- Holds a camera block on its tilt motor. Datum: the tilt axis (x), where the lens's own axis (z) crosses it.
- Motor: a flat output face at x = 25, looking toward the lens, with M3 threads on a 22 mm circle, two of them at y = ±11.
- Camera block: 32 x 32 mm, 60 g. Its back is at z = -12, with M3 threads at x = ±10.
- It tilts by 90 degrees. Leads lie 22 mm from the tilt axis, so behind the lens nothing may swing wider than that.
- Torque up to 0.2 N m.
- It sits behind a smoked dome and must not glint.
- One a robot, ten a year.

Motor face and camera back stand at right angles, so an L of 2 mm aluminium with one bend joins them. Strength hardly matters: the full 0.2 N m twists the 24 mm seat with about 6 MPa. The room for the swing sets the shape.

The seat behind the camera is only 24 mm wide. Its corners then swing at 18.4 mm, inside the block's own 20 mm, so the bracket takes no room from the leads.

The same width wouldn't do at the motor, where 3.4 mm holes at y = ±11 would break through the edge. There the upright widens to an ear of 32 mm, which leaves 3.3 mm beside each hole. Its corners swing at 20.6 mm, still under 22.

Two screws hold each side. The blank is laser-cut, folded, and anodised black against glints.

The part in OpenSCAD (millimetres):

```openscad
// Lens bracket.

$fn = 96;

CLEAR_3 = 3.4;  // clearance hole for M3, ISO 273 medium
MEDIUM = 2;
GIMBAL_L = 16;
GIMBAL_PCD = 22;
TILT_X = 41;
LENS_BLOCK = 32;
LENS_BACK = 12;
LENS_HOLES = 20;
LENS_SEAT_W = 24;  // the bracket's seat is narrow enough to stay inside the block's swing
LENS_EAR = [-8, 13];

side = TILT_X - GIMBAL_L;
back = -LENS_BACK - MEDIUM;
eps = 0.01;

function arc(centre, r, start, end, steps = $fn / 4) =
    [for (k = [0 : steps])
        let (a = start + (end - start) * k / steps)
        centre + r * [cos(a), sin(a)]];

// Section of bent sheet in (x, z): a seat along the bottom and an upright at its right end.
module bent(left, right, bottom, top, t) {
    centre = [right - 2 * t, bottom + 2 * t];
    polygon(concat(
        [[left, bottom]],
        arc(centre, 2 * t, 270, 360),
        [[right, top], [right - t, top]],
        arc(centre, t, 360, 270),
        [[left, bottom + t]]
    ));
}

module bracket() {
    difference() {
        union() {
            rotate([90, 0, 0])
                linear_extrude(LENS_SEAT_W, center = true)
                    bent(-LENS_BLOCK / 2, side, back, LENS_EAR[1], MEDIUM);
            translate([side - MEDIUM, -LENS_BLOCK / 2, LENS_EAR[0]])
                cube([MEDIUM, LENS_BLOCK, LENS_EAR[1] - LENS_EAR[0]]);
        }
        for (x = [-1, 1] * LENS_HOLES / 2)
            translate([x, 0, back - eps])
                cylinder(d = CLEAR_3, h = MEDIUM + 2 * eps);
        for (y = [-1, 1] * GIMBAL_PCD / 2)
            translate([side - MEDIUM - eps, y, 0])
                rotate([0, 90, 0])
                    cylinder(d = CLEAR_3, h = MEDIUM + 2 * eps);
    }
}

bracket();
```
